Design the seal between a pesticide tank's filler neck and its screw cap. Datum is the neck's axis at its rim.

The rim is flat, 94 mm inside and 100 mm outside. With the cap done up by hand, its flat underside stands 2.5 mm above the rim. The cap has a recess 103.7 mm across and 6 mm deep just under that face, below which its thread narrows to 100.5 mm, and the seal must stay in it when the cap is off and being waved about. A vent valve in the middle of the cap, about 13 mm across where it comes through, must stay open.

The tank slops in flight and is filled with concentrates that contain solvents. 30,000 a year.

Solvents settle the material: FKM stands up to most of them, where cheaper rubbers may swell. A flat ring is all the joint needs, so it is cut from 3 mm sheet on a steel-rule die, with no mould to pay for.

- Thickness 3 mm in a 2.5 mm gap gives a squeeze of 17 %. That seals a moulded rim, but common FKM sheet can't be screwed down so far by hand. At 70 Shore A it takes about 1.5 MPa on the rim's 914 mm², or 1.4 kN, and with friction of 0.2 at thread and rim some 29 N m. A hand gives about 10 N m, which squeezes it by only 6 %. So the sheet is solid FKM of 50 Shore A. That takes about 0.7 MPa, or 13 N m, for the full 17 %, so a hand's 10 N m squeezes it by 13 %. The cap then stands 2.6 mm above the rim, 0.1 mm short of the brief, but the rubber bears on the rim with 0.5 MPa, where half a metre of liquid pushes with about 0.005 MPa. Sponge would be too soft: nothing stops the cap's thread at 2.5 mm, so a hand would crush it.
- The outside is 104.1 mm, 0.4 mm more than the cap's recess. The ring springs in behind the cap's thread, which is 3.6 mm narrower and holds it even if the die cuts it 0.5 mm small. It stays there without glue, so it can be changed in the field.
- The bore is 83 mm. The whole 94 to 100 mm rim lands on rubber, with 5.5 mm to spare inside it, and the vent is left far clear.

CAD program (OpenSCAD, mm):

```openscad
// Filler gasket.

$fn = 240;

NECK_D = 100;
FILLER_THREAD = [NECK_D, 5, 1.5];  // diameter, pitch, depth
THREAD_PLAY = 0.25;
GASKET_T = 3;  // solid FKM sheet of 50 Shore A, soft enough to squeeze by hand

eps = 0.01;

// A cap thread's crest radius.
function thread_crest(size, play = 0) = size[0] / 2 + size[2] + play;

module sleeve(bore, d, length) {
    difference() {
        cylinder(d = d, h = length);
        translate([0, 0, -eps])
            cylinder(d = bore, h = length + 2 * eps);
    }
}

sleeve(FILLER_THREAD[0] - 17, 2 * thread_crest(FILLER_THREAD, THREAD_PLAY) + 0.6, GASKET_T);
```
